We need one cover a year to close the back of an indoor robot between its battery door and its deck. Taking y aft from the robot's middle and heights from the ground, it fastens inside two side walls, inner faces 266.8 mm apart, with M3 screws from outside at y 158, heights 208 and 236, and leaves the walls at y 172. The door below ends at height 196 with its face at y 192.4. The deck's underside is at 250, and its curved edge, which must overhang the cover, reaches y 252 in the middle and y 205 at 128 mm to each side; inward lips under the deck, undersides at 248.4, end at y 156. A loop of cable inside reaches y 216 near the middle. A floor plate is welded in afterwards, which holds the door's upper pivot and its stop. So the cover bears the door's pull as well as knocks, and it braces the side walls, which the wheels' load tilts inward.

The cable loop asks for depth in the middle, and the deck above has a curved edge, so I let the cover bulge. It leaves each wall with a 40 degree bend and runs in one arc of 168 mm radius over 100 degrees. The arc peaks at y 237.6, clear of the loop and 14 mm inside the deck's edge.

A strip of 5052 sheet, 1.6 mm thick and 53 mm tall, is stiff enough once curved and welded to the floor plate, which takes the door's pull and the walls' push in its own plane. It is laser-cut flat, rolled, and then bent at the two tabs, because tabs bent first would not pass the rolls. The tabs reach forward to y 150 inside the walls and carry M3 clinch nuts, since the screws come from outside. Where they run beneath the lips they are cut down to a height of 245 mm.

The outline's edges are broken by 0.3 mm. Powder coating waits until the floor plate is welded in, so that the heat doesn't burn it.

The part in CadQuery (millimetres):

```python
"""Rear band."""

import math
import cadquery as cq

CLINCH = {3: (4.2, 6.3, 1.5), 4: (5.4, 7.9, 2), 5: (6.4, 8.7, 2)}  # hole, body, height
SHEET = 1.6
BEND_R = 1.6
EDGE_BREAK = 0.3  # on the outline's cut edges, before coating
HULL_HALF = 135
WALL_IN = HULL_HALF - SHEET
DECK_Z = 250
LIP_END = 156
CORNER_Y = 172  # where the band leaves the side walls
BAND_Z = 197
BAND_TAB_TOP = 245
BAND_SCREW_Y = (-114, 158)  # front band, rear band
BAND_SCREW_Z = (208, 236)
REAR_BAND_R, REAR_BAND_ANGLE = 168, 50


def rear_band_block(inset):
    """The space within the band's outer face, less the inset, as a solid block."""
    slope = math.radians(REAR_BAND_ANGLE)
    end, apex = BAND_SCREW_Y[1] - 8, CORNER_Y + WALL_IN * math.tan(slope)
    side = WALL_IN - inset

    # the bend at the side wall
    outside = BEND_R + SHEET
    bend_r = outside - inset
    bend_y = CORNER_Y - outside * math.tan((math.pi / 2 - slope) / 2)
    bend_x_end = WALL_IN - outside + bend_r * math.sin(slope)
    bend_y_end = bend_y + bend_r * math.cos(slope)

    # the wide arc across the back
    arc_r = REAR_BAND_R - inset
    arc_x = arc_r * math.sin(slope)
    arc_y = apex - REAR_BAND_R / math.cos(slope) + arc_r * math.cos(slope)

    return (
        cq.Workplane("XY", origin=(0, 0, BAND_Z))
        .moveTo(side, end)
        .lineTo(side, bend_y)
        .tangentArcPoint((bend_x_end, bend_y_end), relative=False)
        .lineTo(arc_x, arc_y)
        .tangentArcPoint((-arc_x, arc_y), relative=False)
        .lineTo(-bend_x_end, bend_y_end)
        .tangentArcPoint((-side, bend_y), relative=False)
        .lineTo(-side, end)
        .close()
        .extrude(DECK_Z - BAND_Z)
    )


band = rear_band_block(0).cut(rear_band_block(SHEET))
band = band.cut(
    cq.Workplane("XY", origin=(0, 0, BAND_TAB_TOP))
    .box(2 * HULL_HALF, 2 * LIP_END + 1, 10, centered=(True, True, False))
)

# all edges but those across the sheet and the full-height bend lines
band = band.edges().filter(
    lambda edge: all(abs(edge.Length() - length) > 1e-3 for length in (SHEET, DECK_Z - BAND_Z))
).chamfer(EDGE_BREAK)

band = band.cut(
    cq.Workplane("YZ")
    .pushPoints([(BAND_SCREW_Y[1], z) for z in BAND_SCREW_Z])
    .circle(CLINCH[3][0] / 2)
    .extrude(HULL_HALF, both=True)
)

result = band
```
